The rear half of a delivery robot's screen housing stands on a slim upright and encloses the electronics. 1,000 a year, indoors.

From the centre of the upright's 198 × 25 mm top face:
- Four M6 bolts at ±50 and ±78, 5 mm forward; cables rise 6.5 mm forward through a 20 mm hole.
- A steel bracket inside takes the bolts, and two M4 screws from behind at ±64, 35 mm up.
- The screen's centre is 38.5 mm forward and 103.5 mm up; its face leans back 25°.

From the screen's centre, in its plane:
- The front half is 280 × 192 mm with R15 corners, and ends 22 mm behind the face. Its screw bosses are at ±126, ±81, 10 mm behind the face.
- A circuit board, fixed on an 80 × 52 mm pattern, is centred 68 mm sideways and 50 mm up.
- A 22 mm stop button faces rearward, 50 mm up.

Board and display give off 12 W. People press the screen and strike the button.

A closed shell with posts, towers and a neck is work for injection moulding. I use ABS with a 2.5 mm wall and 2° of draft on the sides.

The shell is 30 mm deep behind the joint. A wedge-shaped neck grows out of it, with a level floor on the upright, so the 25° lean is built into one piece. A step inside the rim locates the front half.

Four hollow towers bring the screws from the back up to the front half's bosses. Four posts, 8 mm high, carry the board. The roots of towers and posts are rounded; presses on the screen load the towers. Seven slots beside the button let the heat out.

The neck's holes lie at an angle to the mould's pull, so they are drilled in a jig afterwards. They are 12.1 mm for the M6 bolts and 7.1 mm for the M4 screws. That leaves room for steel sleeves, which carry the preload to the bracket instead of the plastic.

CAD program (CadQuery, mm):

```python
"""Head back. The origin is the screen's centre, with y up the screen and z out of its face.
The upright and the neck's holes are given in the robot's frame: from the floor under its middle, z up, forward along -y."""

from math import radians, tan
import cadquery as cq

CLEAR = {3: 3.4, 4: 4.5, 5: 5.5, 6: 6.6, 8: 9}  # clearance holes by thread
SLEEVE_D = 7
HEAD_SLEEVE_D = 12
SLEEVE_PLAY = 0.1
UPRIGHT_T = 25
UPRIGHT_Y = 236.5
UPRIGHT_Z1 = 1052
INNER_Y = UPRIGHT_Y - UPRIGHT_T / 2
PORTS = (-78, -50, 50, 78)
PORT_Y = -5
HEAD_W, HEAD_H, HEAD_T, HEAD_R, HEAD_EDGE_R, HEAD_WALL, HEAD_DRAFT = 280, 192, 52, 15, 6, 2.5, 2
HEAD_TILT, HEAD_Y, HEAD_Z, HEAD_SPLIT = 25, -275, 1155.5, 22
HEAD = cq.Location((0, HEAD_Y, HEAD_Z), (90 - HEAD_TILT, 0, 0))  # the screen's face is z = 0 of this frame
HEAD_BOSSES = [(sx * 126, sy * 81) for sx in (-1, 1) for sy in (-1, 1)]
BOSS_D, BOSS_PILOT, TOWER_D, TOWER_TOP = 6.4, 2.3, 8, -10  # the back's screw towers reach up to short bosses in the bezel
HEAD_BOARD_AT = (68, 50)
HEAD_BOARD_HOLES = (80, 52)
HEAD_BOARD_STAND = 8
STOP_AT, STOP_D = (0, 50), 22  # IEC 60947-5-1 panel hole
NECK_W, NECK_SCREW_X, NECK_SCREW_Z, NECK_CABLE_D, NECK_CABLE_Y, NECK_BACK = 204, 64, 35, 20, -243, -INNER_Y + 1.5


def tub(w, h, r, z0, z1, draft, edge=0):
    """A rounded block that is w x h at z0 and narrows toward z1, where its edge is rounded."""
    up = z1 > z0
    outline = cq.Sketch().rect(w, h).vertices().fillet(r).reset()
    plane = cq.Plane((0, 0, z0), (1, 0, 0), (0, 0, 1 if up else -1))
    block = cq.Workplane(plane).placeSketch(outline).extrude(abs(z1 - z0), taper=draft)
    if edge:
        block = block.faces(">Z" if up else "<Z").edges().fillet(edge)
    return block


def peg(d, z0, z1, draft=1):
    """A round boss or core pin, d across at z0, that narrows toward z1."""
    small = d / 2 - abs(z1 - z0) * tan(radians(draft))
    return cq.Solid.makeCone(d / 2, small, abs(z1 - z0), cq.Vector(0, 0, z0), cq.Vector(0, 0, 1 if z1 > z0 else -1))


def rod(d, start, end):
    """A cylinder from one point to another."""
    way = end - start
    return cq.Solid.makeCylinder(d / 2, way.Length, start, way)


def spread(points, shape):
    """Copies of a shape at (x, y) points."""
    return cq.Workplane("XY").pushPoints(points).eachpoint(lambda loc: shape.moved(loc))


def foot(d, z):
    """Picks the circles where pegs d across stand on the floor at z."""
    return lambda e: e.geomType() == "CIRCLE" and abs(e.Center().z - z) < 0.01 and e.radius() < d / 2


def four(x, y):
    return [(-x, -y), (x, -y), (x, y), (-x, y)]


def head_lip(play, deep):
    """The tongue that locates the bezel in the head's back."""
    inset = HEAD_WALL / 2 - play
    return tub(HEAD_W - 2 * inset, HEAD_H - 2 * inset, HEAD_R - inset, -HEAD_SPLIT, -HEAD_SPLIT - deep, HEAD_DRAFT)


def head_back_body(wall=0):
    """The head's back with the neck wedge that sits level on the front upright."""
    rear, floor = NECK_BACK - wall, UPRIGHT_Z1 + wall
    corners = [(HEAD_Y + 5, floor), (rear, floor), (rear, HEAD_Z + 5), (HEAD_Y + 5, floor + 30)]
    level = (
        cq.Workplane("YZ", origin=(-NECK_W, 0, 0))
        .polyline(corners)
        .close()
        .extrude(2 * NECK_W)
        .faces(">Y")
        .edges("<Z")
        .fillet(4 - wall)
    )
    wedge = cq.Workplane(obj=level.val().moved(HEAD.inverse)).intersect(
        tub(NECK_W + 1 - 2 * wall, 2 * HEAD_H, 5, -HEAD_T + 12, -2 * HEAD_T, 1)
    )
    if wall:
        wedge = wedge.faces("<X or >X").edges().filter(lambda e: e.Center().z < -HEAD_T).fillet(HEAD_WALL / 2)
    body = tub(
        HEAD_W - 2 * wall, HEAD_H - 2 * wall, HEAD_R - wall, -HEAD_SPLIT, -HEAD_T + wall, HEAD_DRAFT, HEAD_EDGE_R - wall
    ).union(wedge)
    if not wall:
        # the seam around the neck
        seam = cq.selectors.BoxSelector(
            (-NECK_W / 2 - 1, -HEAD_H / 2, -HEAD_T - 0.5), (NECK_W / 2 + 1, HEAD_H / 2, -HEAD_T + 1), boundingbox=True
        )
        body = body.edges(seam).fillet(HEAD_WALL / 2)
    return body


def neck_holes():
    """Holes drilled in the neck, in the robot's frame: mouth, direction, diameter."""
    floor = [((x, -UPRIGHT_Y + PORT_Y, UPRIGHT_Z1), (0, 0, 1), HEAD_SLEEVE_D + SLEEVE_PLAY) for x in PORTS] + [((0, NECK_CABLE_Y, UPRIGHT_Z1), (0, 0, 1), NECK_CABLE_D)]
    return floor + [((s * NECK_SCREW_X, NECK_BACK, UPRIGHT_Z1 + NECK_SCREW_Z), (0, -1, 0), SLEEVE_D + SLEEVE_PLAY) for s in (-1, 1)]


def head_board_spots():
    return [(HEAD_BOARD_AT[0] + x, HEAD_BOARD_AT[1] + y) for x, y in four(HEAD_BOARD_HOLES[0] / 2, HEAD_BOARD_HOLES[1] / 2)]


def head_back_moulding():
    floor = -HEAD_T + HEAD_WALL
    back = head_back_body().cut(head_back_body(HEAD_WALL)).cut(head_lip(0.1, 2.3))

    # screw towers
    back = back.union(spread(HEAD_BOSSES, peg(TOWER_D + 4, floor - 1, TOWER_TOP)))
    back = back.edges().filter(foot(TOWER_D + 4, floor)).fillet(HEAD_WALL / 2)
    back = back.cut(spread(HEAD_BOSSES, peg(TOWER_D + 0.1, -HEAD_T - 1, TOWER_TOP - HEAD_WALL)))
    back = back.cut(spread(HEAD_BOSSES, peg(CLEAR[3], TOWER_TOP - HEAD_WALL - 1, TOWER_TOP + 1)))

    # board bosses
    spots = head_board_spots()
    back = back.union(spread(spots, peg(BOSS_D, floor - 1, floor + HEAD_BOARD_STAND)))
    back = back.edges().filter(foot(BOSS_D, floor)).fillet(HEAD_WALL / 4)
    back = back.cut(spread(spots, peg(BOSS_PILOT + 0.1, floor + HEAD_BOARD_STAND, floor - 0.5, 0.5)))

    # stop button and vents
    back = back.cut(spread([STOP_AT], peg(STOP_D + 0.5, -HEAD_T - 1, floor + 1)))
    vents = [(-HEAD_BOARD_AT[0] + 9 * i, HEAD_BOARD_AT[1]) for i in range(-3, 4)]
    return back.cut(spread(vents, tub(3.4, 44, 1.5, -HEAD_T - 1, floor + 1, 3).val()))


back = head_back_moulding()
for at, way, d in neck_holes():
    at, way = cq.Vector(*at), cq.Vector(*way)
    back = back.cut(cq.Workplane(obj=rod(d, at - way, at + way * (HEAD_WALL + 0.5)).moved(HEAD.inverse)))

result = back
```
